At the lowest permitted level, the liquid in a chiller's tank stands only 18.5 mm above the top plate of the submerged pump, where an open 34 mm impeller throws liquid out sideways at 3,200 rpm; this part must keep it from drawing air down. Measured from that plate, the impeller reaches 8.5 mm up, four spacers 6 mm across end at 10 mm, and the M3 screws inside them, which hold the whole pump together with 22 N each, end at 12.5 mm; they stand 33 mm from the axis, at 60° to a line through two 14 mm tubes that rise 38 mm to either side. A 6 mm shaft runs up the axis, the liquid is water-glycol at -10 to 70 °C, and 2,000 pieces are needed a year.

A flat lid over the impeller blocks the way down for air and leaves the sides open for the flow. It lies on the spacers, 1.5 mm above the impeller, and its top stays 18.5 - 12.3 = 6.2 mm under the lowest level.

The same sheet serves as the nut for the four screws. At 2.28 mm it has 4.5 turns of M3 thread, where a 1.5 mm sheet would have three. So there are no loose nuts to hold inside the pump. Stainless 316 bears the glycol and takes the threads; the outline is cut by laser and the holes are then tapped.

The tubes limit the width: their inner sides are 62 mm apart, and 58 mm leaves 2 mm at each. That still covers the impeller by 12 mm on either side. The other way it measures 68 mm, which gives the screws 5.4 mm to the edge. The shaft's hole is 8 mm, a gap of only 1 mm all round, so that little air can follow the shaft.

CAD program (CadQuery, mm):

```python
"""Pump hood. Lies over the suction impeller, so that it draws no air down at the lowest level.

z = 0 is its underside, which lies on the spacers 10 mm above the pump's top plate; the tubes stand along X.
"""

from math import cos, radians, sin
import cadquery as cq

EAR_R = 33
EAR_ANGLES = (60, 120, 240, 300)
HOOD = (58, 68, 12)
HOOD_T = 2.28
SHAFT_D = 6


def polar(r, angle):
    return r * cos(radians(angle)), r * sin(radians(angle))


EARS = [polar(EAR_R, angle) for angle in EAR_ANGLES]

length, width, corner_r = HOOD

hood = (
    cq.Workplane("XY")
    .box(length, width, HOOD_T, centered=(True, True, False))
    .edges("|Z")
    .fillet(corner_r)
    .faces(">Z")
    .workplane(origin=(0, 0, HOOD_T))
    .hole(SHAFT_D + 2)
    .pushPoints(EARS)
    .hole(3)  # M3
)

result = hood
```
